This part closes the top of a small humanoid's torso and carries its head.

Origin at the torso's centre, x to its left, y to the back. In plan the torso is 107 wide and 88 deep. Its front and back faces end at x ±41.5, and from there the corners run to the sides at 55 degrees to those faces. M3 nuts wait underneath at (±44.5, ±16.75). The head stands on four M3 pillars at (±31.5, ±8).

A sensor lead comes down from the head at (-31.5, 20). Its plug is already fitted and is too big for the 8 mm hole that its split grommet needs. A USB plug of up to 12 x 10 mm must go in from above at (0, -32) with everything assembled.

Children will lift the robot by its head, and it weighs up to 2 kg. We build 300 a year.

Lifting by the head puts about 20 N on the four pillars, 5 N each. Every pillar stands only 15.7 mm from the nearest fixing screw, so the load has a short way to go and 1.5 mm sheet is ample. I use aluminium 5052-H32, laser-cut and folded, because all the openings then come with the outline and no tool has to be paid off over 300 pieces.

The plate follows the torso's eight-sided plan. Its two side edges turn up into fins 9.2 mm high and 44 mm long, flush with the torso's sides.

The lead's plug can't pass an 8 mm hole, so the hole opens to the rear edge through a 4.5 mm throat. The finished lead is laid in sideways and the split grommet snapped over it. For the USB plug there is a 14 x 12 mm opening with rounded corners, 1 mm clear of each side of the plug.

The part in FreeCAD (millimetres):

```python
"""Deck."""

import math

import FreeCAD as App
import Part
from FreeCAD import Vector

T = 1.5
R = 1.5  # inside its bends
SETBACK = T + R  # outer face to the start of a square bend
M3_HOLE = 3.4
GROMMET_HOLE, GROMMET_THROAT = 8, 4.5  # a lead is laid in through the throat, so no plug has to pass the hole
TORSO_X = 52
NECK_POST = (31.5, 8)
CHEST_X = 41.5
CHEST_Y, CHEST_BEVEL, SIDE_Y = 44, 55, 22  # half the depth, the bevel's angle to the front, half a fin's length
FIN_H = 9.2
TAB_X = 44.5
TAB_Y = 16.75
HEAD_LEAD = (-31.5, 20)
USB_SLOT = (14, 12)
USB_Y = 12 - CHEST_Y


def tan(degrees):
    return math.tan(math.radians(degrees))


def holes(d, *places):
    return [Part.makeCylinder(d / 2, T, Vector(x, y, 0)) for x, y in places]


def either(u, v):
    return [(u, v), (-u, v)]


def corners(u, v):
    return [*either(u, v), *either(u, -v)]


def grommet_seat(at, length):
    """A hole for a grommet, with a throat that runs along +y to the sheet's edge."""
    x, y = at
    throat = Part.makeBox(GROMMET_THROAT, length, T, Vector(x - GROMMET_THROAT / 2, y, 0))
    return [*holes(GROMMET_HOLE, at), throat]


flat = TORSO_X - R

# sheet
bevel_y = CHEST_Y - (flat - CHEST_X) * tan(CHEST_BEVEL)
half = [(CHEST_X, CHEST_Y), (flat, bevel_y), (flat, -bevel_y), (CHEST_X, -CHEST_Y)]
points = [Vector(x, y, 0) for x, y in half + [(-x, y) for x, y in reversed(half)]]
deck = Part.Face(Part.makePolygon(points + points[:1])).extrude(Vector(0, 0, T))
chest_edges = [
    e for e in deck.Edges
    if abs(abs(e.CenterOfMass.y) - CHEST_Y) < 1e-4 and abs(e.CenterOfMass.z - T / 2) < 1e-4
]
deck = deck.makeFillet(2, chest_edges)

# holes
usb = Part.makeBox(*USB_SLOT, T, Vector(-USB_SLOT[0] / 2, USB_Y - USB_SLOT[1] / 2, 0))
usb = usb.makeFillet(2, [e for e in usb.Edges if abs(e.CenterOfMass.z - T / 2) < 1e-4])
deck = deck.cut([
    *holes(M3_HOLE, *corners(TAB_X, TAB_Y), *corners(*NECK_POST)),
    *grommet_seat(HEAD_LEAD, CHEST_Y),
    usb,
])

# bend and fin at +x, mirrored to -x
section = Part.Face(Part.makePolygon([
    Vector(flat, -SIDE_Y, 0),
    Vector(flat, SIDE_Y, 0),
    Vector(flat, SIDE_Y, T),
    Vector(flat, -SIDE_Y, T),
    Vector(flat, -SIDE_Y, 0),
]))
bend = section.revolve(Vector(flat, 0, SETBACK), Vector(0, -1, 0), 90)
fin = Part.makeBox(T, 2 * SIDE_Y, FIN_H - SETBACK, Vector(TORSO_X, -SIDE_Y, SETBACK))
fin_edges = [
    e for e in fin.Edges
    if abs(abs(e.CenterOfMass.y) - SIDE_Y) < 1e-4 and abs(e.CenterOfMass.z - FIN_H) < 1e-4
]
fin = fin.makeFillet(4, fin_edges)
sides = [bend, fin] + [s.mirror(Vector(0, 0, 0), Vector(1, 0, 0)) for s in (bend, fin)]

result = deck.multiFuse(sides).removeSplitter()
Part.show(result)
```
